Three motor leads enter a drone's controller case through a notch in its end wall. Close the notch round them.

The wall is 5 mm thick. The notch is open at the top, 16 mm deep and 35 mm wide at the rim, and its sides lean in by 3° toward the floor. A flat foam gasket, 1.5 mm thick, is pressed down over the rim to 1 mm afterwards. The leads are 10 AWG with soft silicone insulation, about 5.5 mm across. They run side by side, 11 mm apart, the middle one on the centreline, 9 mm above the notch's floor. They are threaded before their lugs are crimped on.

They carry 40 A each and shake with the motor. Rain and wash water reach the wall. Quantity: 80,000 a year.

The seal has to give way to three leads that are never quite in place, and still fill the notch. Closed-cell EPDM foam does both.

The block copies the notch, 33.3 mm wide at the floor and 35 mm at the rim, but it is 20 mm high and so stands 4 mm above the rim, still 35 mm wide. On the metal rim the gasket gives up a third of its thickness. With a block level with the rim, 17.5 mm of foam, block and gasket together, would go into 17 mm over the notch. That is a squeeze of only 3%, and water could pass over the top. With the 20 mm block, 21.5 mm of foam in 17 mm is squeezed by 21%. This also brings the holes, which are cut 11 mm above the floor, down to the leads. The block is 5 mm thick like the wall, so it is cut from 5 mm sheet with a steel-rule die and glued in.

The holes are 4 mm across for leads of about 5.5 mm, so the foam grips each lead without a clamp. Holes of 5.2 mm would be only 0.3 mm tight, and die-cut foam can vary by half a millimetre, so a lead could sit loose and let water in. At 11 mm spacing, 7 mm of foam stays between the holes, and at least 4.2 mm toward the sides. The holes are closed rings, with no slits to leak, because the leads are threaded before they get their lugs.

The part in CadQuery (millimetres):

```python
"""Phase seal."""

import math
import cadquery as cq

CASE_RIM = -25
NECK_WALL = (-55, -50)
PHASE_BORES = (11, 0, -11)
PHASE_Z = -32
NOTCH_HALF = 17.5
NOTCH_FLOOR = -41
SEAL_RISE = 4  # above the rim, for the squeeze under the gasket
BORE_RISE = 2  # the squeeze brings the holes down to the leads


def tan(angle):
    return math.tan(math.radians(angle))


def make_phase_seal():  # closed-cell EPDM, drawn lying flat: y runs up from the notch's floor, z through the wall
    high = CASE_RIM - NOTCH_FLOOR
    thick = NECK_WALL[1] - NECK_WALL[0]
    foot = NOTCH_HALF - high * tan(3)
    body = (
        cq.Workplane("XY")
        .polyline([
            (foot, 0),
            (NOTCH_HALF, high),
            (NOTCH_HALF, high + SEAL_RISE),
            (-NOTCH_HALF, high + SEAL_RISE),
            (-NOTCH_HALF, high),
            (-foot, 0),
        ])
        .close()
        .extrude(thick)
    )
    bores = (
        cq.Workplane("XY")
        .pushPoints([(y, PHASE_Z - NOTCH_FLOOR + BORE_RISE) for y in PHASE_BORES])
        .circle(4 / 2)  # tight on 5.5 mm leads
        .extrude(thick)
    )
    return body.cut(bores)


result = make_phase_seal()
```
